Four leadscrews carry the table of a thicknesser, and nothing else guides it. Each needs a nut on the table's side: 16,000 a year. Sizes are from the screw's axis.

- Leadscrew M12 × 1.75, upright, turned by hand.
- Table side: 2 mm sheet, outer face 9 mm away, with two 5.5 mm holes one above the other, 10 mm apart and 11 mm to one side of the axis.
- A side plate of the machine stands 9 mm away on the opposite side.
- Load along the screw: up to 310 N.
- At both ends of travel a pin through the crank's leadscrew runs against that nut's end face, with up to 5 N m from the crank.
- Wood dust, little grease.

At 16,000 a year a sintered steel block pays for its tool, and its pores hold some oil. It is pressed along the screw's axis, then drilled and tapped.

The block is 20 mm high. That gives over eleven turns of thread, so 310 N presses on them with less than 1 MPa, and the length helps to keep an unguided table from tipping.

There are 18 mm between sheet and side plate. The block fills 17 of them, with its flat face on the sheet and 1 mm free behind.

It is 25 mm wide and off centre, to make room for two M5 threads beside the leadscrew with a 2.5 mm wall between. These are 9 mm deep.

At the end stops, 5 N m tries to twist the block off the sheet. In the worse direction it pivots where its flat face ends at the rounded corner, 3 mm from the screws, which then share 5,000 / 3 = 1,670 N, still an easy load for two M5.

The model, in FreeCAD:

```python
"""Table nut."""

import FreeCAD as App
import Part
from FreeCAD import Vector

LEAD_PITCH = 1.75
NUT_H = 20
NUT_SCREWS = [(11, 5), (11, 15)]
PITCHES = {4: 0.7, 5: 0.8, 6: 1, 8: 1.25, 10: 1.5, 12: LEAD_PITCH}
NUT_THREAD = 9


def pilot_depth(d, depth):
    return depth + 3 * PITCHES[d]


def tapped(body, points, direction, d, depth):
    """Blind threads at the body's points, with the tap drill's run-on."""
    holes = []
    for p in points:
        holes.append(Part.makeCylinder(d / 2, depth, p, direction))
        holes.append(
            Part.makeCylinder((d - PITCHES[d]) / 2, pilot_depth(d, depth), p, direction)
        )
    return body.cut(holes)


def nut_blank(bore):
    """About z = 0; its face at y = -9 is screwed to the sheet."""
    block = Part.makeBox(25, 17, NUT_H, Vector(-17, -9, -NUT_H / 2))
    upright = [
        e for e in block.Edges
        if abs(e.Vertexes[0].Z - e.Vertexes[-1].Z) > NUT_H / 2
    ]
    block = block.makeFillet(3, upright)
    return block.cut(Part.makeCylinder(bore / 2, NUT_H, Vector(0, 0, -NUT_H / 2)))


NUT_THREADS = [Vector(-x, -9, z - NUT_H / 2) for x, z in NUT_SCREWS]
bore = 12

nut = nut_blank(bore)

result = tapped(nut, NUT_THREADS, Vector(0, 1, 0), 5, NUT_THREAD).removeSplitter()
Part.show(result)
```
